In a toilet-paper throwing contest, the tear-off plate of the paper holder is thrown as the weight that draws the paper out. It rides on a whirling arm until release.

- The paper is 114 mm wide. Its end is clipped to the plate's front lip, which slopes down toward the roll.
- The plate slides forward out of two side grooves, 1.3 mm high, whose bottoms are 116.6 mm apart. They end in a stop at the rear.
- A fixed 3 mm peg stands 27 mm ahead of that stop and 5.7 mm to the right of the middle, seen from the rear. It must hold the plate against a forward pull of 12 N.
- At release the plate tilts up off the peg, so the peg needs room ahead of it.
- Flying mass at most 0.15 kg, of which clip and tape take 0.01 kg.
- A tear-off edge with teeth, but nothing that cuts skin.
- One a year; it lands on a hard floor.

The plate has to be heavy for its size, thin enough for the grooves and fit for hard landings. Stainless 304 sheet of 0.8 mm does this. About 14,200 mm² weighs 90 g, which leaves room below the limit, and 0.5 mm of play remains in the grooves.

It is 116 mm wide, 0.3 mm clear on each side. The flat part is 90 mm long, and one press-brake bend turns the 34 mm lip down by 32°. The lip has 14 teeth, only 2 mm deep. They are brushed blunt by hand and then taped, as the thin plate is too limp to tumble. The tape leaves the sides, the rear edge and the peg's hole bare, so their edges are brushed blunt too, on both faces.

The peg's hole is 7 mm wide and set forward. Its rear edge meets the peg after 0.2 mm, and nearly 4 mm stay free ahead of it for the tilt. At 12 N the edge carries only 5 MPa.

CAD program (build123d, mm):

```python
"""Cutter plate. It is thrown, as the weight that draws the paper after it; its teeth are taped over.

x is measured from the axis of the arm's shaft, and forward is -x. The grooves' rear stop lies at x = -544,
the middle of the plate at y = 0 and the underside of its flat part at z = 0.
"""

import math
from collections import namedtuple
from build123d import *

PIN_SHOULDER = 3.4
CUTTER_THICK, CUTTER_HALF, CUTTER_U, CUTTER_LIP, LIP_ANGLE, CUTTER_TEETH = 0.8, 58, (-634, -544), 34, 32, 14
SEAR_BLOCK = 8
DOWEL_D = 3
PEG_AT = (-571, (PIN_SHOULDER + SEAR_BLOCK) / 2)
PEG_HOLE = 7
Z = Vector(0, 0, 1)
CUT = Mode.SUBTRACT
Bend = namedtuple("Bend", "x side angle radius k die")  # its zone starts at x and runs toward side


def holes(points, d):
    with Locations(*points):
        Circle(d / 2, mode=CUT)


def allowance(bend, thickness):
    return math.radians(abs(bend.angle)) * (bend.radius + bend.k * thickness)


def fold(blank, thickness, bends):
    """Folds a flat blank along bends that run parallel to y."""
    flat = Solid.extrude(blank.face(), Z * thickness)
    between = lambda a, b: flat & Solid.make_box(abs(b - a), 2000, 100, Plane((min(a, b), -1000, -50)))
    ends = {-1: -2000, 1: 2000} | {b.side: b.x for b in bends}
    add(between(ends[-1], ends[1]))
    for b in bends:
        zone, up = b.side * allowance(b, thickness), math.copysign(1, b.angle)
        span = between(b.x, b.x + zone).bounding_box()
        axis = Axis((b.x, 0, thickness + b.radius if up > 0 else -b.radius), (0, -b.side * up, 0))
        section = Face(Wire.make_polygon([(b.x, span.min.Y, 0), (b.x, span.max.Y, 0), (b.x, span.max.Y, thickness), (b.x, span.min.Y, thickness)]))
        revolve(section, axis, abs(b.angle))
        add(between(b.x + zone, b.side * 2000).translate((-zone, 0, 0)).rotate(axis, abs(b.angle)))


CUTTER_BENDS = [Bend(CUTTER_U[0], -1, -LIP_ANGLE, 2, 0.43, 8)]


def cutter_plate_blank():
    edge, step = CUTTER_U[0] - CUTTER_LIP, CUTTER_HALF / CUTTER_TEETH
    with BuildSketch() as blank:
        Polygon((CUTTER_U[1], -CUTTER_HALF), (CUTTER_U[1], CUTTER_HALF), *((edge + 2 * (1 - k % 2), CUTTER_HALF - k * step) for k in range(2 * CUTTER_TEETH + 1)), align=None)
        fillet(vertices().group_by(Axis.X)[-1], 2)
        holes([(PEG_AT[0] - (PEG_HOLE - DOWEL_D) / 2 + 0.2, PEG_AT[1])], PEG_HOLE)
    return blank.sketch


blank = cutter_plate_blank()
with BuildPart() as part:
    fold(blank, CUTTER_THICK, CUTTER_BENDS)

result = part.part
```
